When the robot parks, a sprung tongue on the charging dock slides under it and presses up on two terminals. Design the terminal.

- Current: 15 A at 29 V, for hours.
- It is held in a plastic block whose underside is 44 mm above the floor. The touching face must be 40 mm above the floor.
- The block offers an M8 thread, 19 mm deep from below, then a 6.8 mm bore to the top. The lead, 2.5 mm² and 4 mm over its insulation, comes down that bore.
- The terminals stand 60 mm apart. A screw recess begins 16 mm from each one's axis.
- The tongue arrives from the side and must ride onto the face without catching.
- Dry indoor air; the face must stay bright through daily docking.
- Quantity: 4 a year.

Terminal and fastening can be one turned piece: a flat head on an M8 stud. Free-cutting brass carries the current and threads cleanly, and 5 µm of nickel keeps the face from tarnishing.

The head is 4 mm thick, which puts its face at 40 mm. At 24 mm across it gives the dock a wide target and stays 4 mm from the screw recess. A 2 mm chamfer round the rim pushes the tongue down, so that it slides under the face.

The stud is 16 mm long, inside the 19 mm of thread. An undercut of 6.2 mm behind the head lets it seat flat on the block. Its 30 mm² carry 15 A at 0.5 A/mm².

The lead is soldered into a cup, 3.2 mm wide and 8 mm deep, in the stud's end, so there is no lug or nut to work loose.

A smooth round head would give a tool nothing to grip, and the stud couldn't be tightened in the block. So the face has two holes for a pin spanner, 3 mm wide, 2 mm deep and 14 mm apart. Their edges are broken by 0.3 mm, so that the tongue slides over them.

The part in build123d (millimetres):

```python
"""Dock contact. z = 0 is the block's underside, 44 mm above the floor; the stud points up."""

from build123d import *

HANGING = (Align.CENTER, Align.CENTER, Align.MAX)


def drilled(places, d, depth):
    with Locations(*places):
        Cylinder(d / 2, depth, align=HANGING, mode=Mode.SUBTRACT)


def turned(profile):
    """A turned body about z, from its half section as (radius, z)."""
    with BuildPart() as body:
        with BuildSketch(Plane.XZ):
            Polygon(*profile, align=None)
        revolve(axis=Axis.Z)
    return body.part


CONTACT = [(0, -4), (10, -4), (12, -2), (12, 0), (3.1, 0), (3.1, 2.5), (4, 3.4), (4, 15), (3, 16), (0, 16)]  # M8 stud
CUP = (3.2, 8)  # the lead is soldered into it
SPANNER_HOLE, SPANNER_SPAN = (3, 2), 14  # two holes in the face, for a pin spanner
EDGE_BREAK = 0.3  # on the spanner holes, so that the dock's tongue slides over them

with BuildPart() as contact:
    add(turned(CONTACT))
    drilled([Pos(0, 0, CONTACT[-1][1])], *CUP)
    drilled([Pos(side * SPANNER_SPAN / 2, 0, CONTACT[0][1] + SPANNER_HOLE[1]) for side in (1, -1)], *SPANNER_HOLE)
    chamfer(contact.edges().filter_by(GeomType.CIRCLE).group_by(Axis.Z)[0].group_by(SortBy.RADIUS)[0], EDGE_BREAK)

result = contact.part
```
